Needed: the piece that clamps the inner ring of a turntable's bearing from below.

- The bearing is a 6805, bore 25 mm, with an inner ring 28.8 mm across outside. It rests on a fixed lid of 3.04 mm aluminium sheet.
- The lid has a 34 mm opening round the axis. The piece turns inside it.
- Beneath lies a servo horn, its face level with the lid's underside. It has four M3 threads on a 14 mm circle, and a 6 mm centre that must stay open.
- Above, a hub fills the bearing's bore and ends 0.2 mm over the ring's lower face. Screws come down through the hub into the horn.
- The arm on the turntable lifts the ring's clamp with about 40 N.
- Yearly need: 6.

The piece fills the space between horn and bearing, which is exactly as thick as the lid. So I cut it from the lid's own 3.04 mm sheet, 5052 aluminium: if the stock runs thick or thin, both change together and the horn stays level.

It is a flat disc of 27.5 mm. When centred, that covers the inner ring from its 25 mm bore outward by 1.25 mm all round. But only the screws place it, and the 3.4 mm holes here and in the hub let it shift by up to 0.4 mm. The edge of a 28.5 mm disc could then stand 0.25 mm past the ring's 28.8 mm and rub on the bearing's fixed side. One of 28 mm could come level with the ring's edge, with nothing left for the tolerances of cut and screws. At 27.5 mm the edge stays 0.25 mm inside the ring even when shifted, and the disc still covers at least 0.85 mm of it. When centred, it turns with 3.25 mm of room in the lid's opening.

The outline and the 6 mm centre hole are laser-cut. The four 3.4 mm screw holes are drilled. After deburring, the disc is anodised. Nothing needs turning, since the hub, not this disc, centres the turntable in the bearing.

The model, in FreeCAD:

```python
"""Bearing cap. Lies between the horn and the inner ring, which the horn's four screws clamp against the hub."""

import FreeCAD as App
import Part
from FreeCAD import Vector

M3_CLEAR = 3.4
HORN_WAY = 6
LID_T = 3.04
CAP_D = 27.5  # stays within the bearing's inner ring, even when shifted 0.4 on its screws


class Servo:
    """Sizes of a hobby servo."""

    def __init__(self, horn_pcd):
        self.horn_holes = [(horn_pcd / 2 * i, horn_pcd / 2 * j) for i, j in ((1, 0), (-1, 0), (0, 1), (0, -1))]


STANDARD = Servo(14)  # with an aluminium horn


def horn_pattern(servo):
    pattern = [Part.makeCylinder(HORN_WAY / 2, LID_T)]  # keeps the horn's centre open
    for x, y in servo.horn_holes:
        pattern.append(Part.makeCylinder(M3_CLEAR / 2, LID_T, Vector(x, y, 0)))
    return pattern


cap = Part.makeCylinder(CAP_D / 2, LID_T)
cap = cap.cut(horn_pattern(STANDARD))

result = cap
Part.show(result)
```
